This is the shell of a dial kitchen scale, 100,000 a year, carrying dial and spring load on a flat steel base. Datum: the base's top under the pan's centre, y to the back. The dial lies on a plane that starts at y -44 and leans back 7°; 80 mm up it a 4.5 mm hub comes through, with ST4.2 screws 32.5 mm either side. At z 145 a knob with an 8 mm hub presses down with up to 33 N round an M4 stud on the axis. Two prongs, 3 x 1.5 mm with 2 mm inward hooks, rise at x ±22 and must not drop back. Pan legs, 2 x 16 mm, pass at x ±40.5 and wander from y +0.7 to -2. The movement inside fills x ±52 and reaches y 36 at the base, 25 at z 116. Feet plug in at x ±44 to 54, y -38. Removable covers close the sides at x ±54.2 and need a place for a 0.5 mm sealing wire.

Since the sides come off anyway, front, top and back can be one strip of 1 mm DC01 steel, 108 mm wide, pierced flat and folded in a progressive die. The back leans 15°, which clears the movement and spreads the stance.

The knob's 33 N bends the 45 mm deep top. About 32 mm of sheet is left between the prong slots and beside the stud hole, so the stress is 33 x 45 / 4 / (32 / 6) = 70 N/mm², safe for this steel.

The leg slots are 8.5 x 23 mm and leave about 2 mm at both ends of the legs' path. The prong slots have a wide step: the hooks pass there, and a small turn locks them over the sheet.

Weld flanges 66 mm wide stay clear of the feet. On each side a tab with a 1.5 mm hole reaches through the cover and is twisted 60°, which holds the cover and takes the wire. Slits beside the flanges keep the folds from tearing.

The model, in CadQuery:

```python
"""Housing."""

import cadquery as cq
from math import cos, radians, sin, tan

CLEAR_M4 = 4.5
RELIEF = 1.2
BASE_W = 138
WIDTH, HEIGHT, WALL, FRONT_Y, LEAN, FLANGE_W, LEG_SLOT, SLOT_Y = 108, 145, 1, -44, 7, 66, (8.5, 23), -0.7
BACK_Y, BACK_LEAN, FLANGE_L = 58, 15, 11
TAB_Y, TAB_W, TAB_L, TAB_NECK, TAB_ROOT, TAB_HOLE, TWIST = 3, 6, 4.5, 3, 2, 1.5, 60
SIDE_T = 0.6
SIDE_GAP = 0.2
SIDE_X = WIDTH / 2 + SIDE_GAP + SIDE_T
TAB_X = SIDE_X + TAB_L / 2
LEG_X = 40.5
PRONG_X = 22
PRONG_W = 3
HOOK_L = 2
PRONG_PLAY = 0.6
DIAL_UP = 80
DIAL_SCREW_X = 32.5
DIAL_HOLE = 7
TAPPING_PILOT = 3.2
FRAME_T = 1.5
FACE = cq.Plane(
    origin=(0, FRONT_Y + DIAL_UP * sin(radians(LEAN)), DIAL_UP * cos(radians(LEAN))),
    xDir=(1, 0, 0),
    normal=(0, -cos(radians(LEAN)), sin(radians(LEAN))),
)
TOP = (0, TAB_Y, HEIGHT - WALL / 2)


def sheet(line, t, width):
    """A bent sheet along its middle line (y, z); the inside radii are t."""
    points = [cq.Vector(*p) for p in line]
    runs = [(b - a).normalized() for a, b in zip(points, points[1:])]
    normals = [cq.Vector(-d.y, d.x) for d in runs]
    miters = [
        (m + n) * (t / 2 / (1 + m.dot(n)))
        for m, n in zip(normals[:1] + normals, normals + normals[-1:])
    ]
    left = [p + m for p, m in zip(points, miters)]
    right = [p - m for p, m in zip(points, miters)]
    body = cq.Workplane("YZ").polyline(left + right[::-1]).close().extrude(width / 2, both=True)

    inside, outside = [], []
    for i in range(1, len(points) - 1):
        turns_left = runs[i - 1].cross(runs[i]).z > 0
        inside.append(left[i] if turns_left else right[i])
        outside.append(right[i] if turns_left else left[i])
    for corners, radius in ((inside, t), (outside, 2 * t)):
        edges = [body.edges(cq.selectors.NearestToPointSelector((0, p.x, p.y))).val() for p in corners]
        body = body.newObject(edges).fillet(radius)
    return body


def arch(out, z=0):
    """The housing's corners (y, z) from front to back, so far outside its skin and down to the height z."""
    front = [(FRONT_Y - out / cos(radians(LEAN)) + h * tan(radians(LEAN)), h) for h in (z, HEIGHT + out)]
    back = [(BACK_Y + out / cos(radians(BACK_LEAN)) - h * tan(radians(BACK_LEAN)), h) for h in (HEIGHT + out, z)]
    return front + back


root = WIDTH / 2 - TAB_ROOT
# twisted over the side cover; the seal's wire passes its hole
neck = cq.Workplane("YZ", origin=(root, 0, 0)).rect(TAB_NECK, WALL).twistExtrude(SIDE_X - root, TWIST)
tab = (
    cq.Workplane("XY", origin=(TAB_X, 0, 0))
    .box(TAB_L, TAB_W, WALL)
    .edges("|Z")
    .fillet(WALL / 2)
    .faces(">Z")
    .workplane()
    .hole(TAB_HOLE)
    .rotate((0, 0, 0), (1, 0, 0), TWIST)
    .union(neck)
)

part = sheet(arch(-WALL / 2, SIDE_GAP), WALL, WIDTH)
# slits beside the flanges
part = part.cut(
    cq.Workplane("XY").box(FLANGE_W + 2 * RELIEF, BASE_W, 3 * WALL, centered=(True, True, False))
)
# weld flanges
part = part.union(
    sheet(
        [(FRONT_Y + FLANGE_L + WALL, WALL / 2), *arch(-WALL / 2, WALL / 2), (BACK_Y + FLANGE_L - WALL, WALL / 2)],
        WALL,
        FLANGE_W,
    )
)

top = cq.Workplane("XY", origin=(0, 0, HEIGHT))
leg_slots = (
    top.pushPoints([(LEG_X, SLOT_Y), (-LEG_X, SLOT_Y)])
    .rect(*LEG_SLOT)
    .extrude(-WALL)
    .edges("|Z")
    .fillet(WALL / 2)
)
tab_slots = (
    top.pushPoints([(WIDTH / 2, TAB_Y), (-WIDTH / 2, TAB_Y)])
    .rect(2 * TAB_ROOT, TAB_NECK + 2 * RELIEF)
    .extrude(-WALL)
)
screw_hole = top.circle(CLEAR_M4 / 2).extrude(-WALL)
# bayonet slots: the hanger's hooks pass the wide step only
prong_slots = (
    top.pushPoints([(PRONG_X, 0), (-PRONG_X, 0)])
    .rect(PRONG_W + PRONG_PLAY, FRAME_T + PRONG_PLAY)
    .extrude(-WALL)
)
hook_slots = (
    top.pushPoints([(PRONG_X - HOOK_L / 2, -FRAME_T), (-PRONG_X + HOOK_L / 2, FRAME_T)])
    .rect(PRONG_W + HOOK_L + PRONG_PLAY, FRAME_T + PRONG_PLAY)
    .extrude(-WALL)
)
part = part.cut(leg_slots).cut(tab_slots).cut(screw_hole).cut(prong_slots.union(hook_slots))

# holes for the pointer's hub and the dial's screws
dial_holes = (
    cq.Workplane(FACE)
    .circle(DIAL_HOLE / 2)
    .pushPoints([(DIAL_SCREW_X, 0), (-DIAL_SCREW_X, 0)])
    .circle(TAPPING_PILOT / 2)
    .extrude(-WALL)
)
part = part.cut(dial_holes)

for angle in (0, 180):
    part = part.union(tab.rotate((0, 0, 0), (0, 0, 1), angle).translate(TOP))

result = part
```
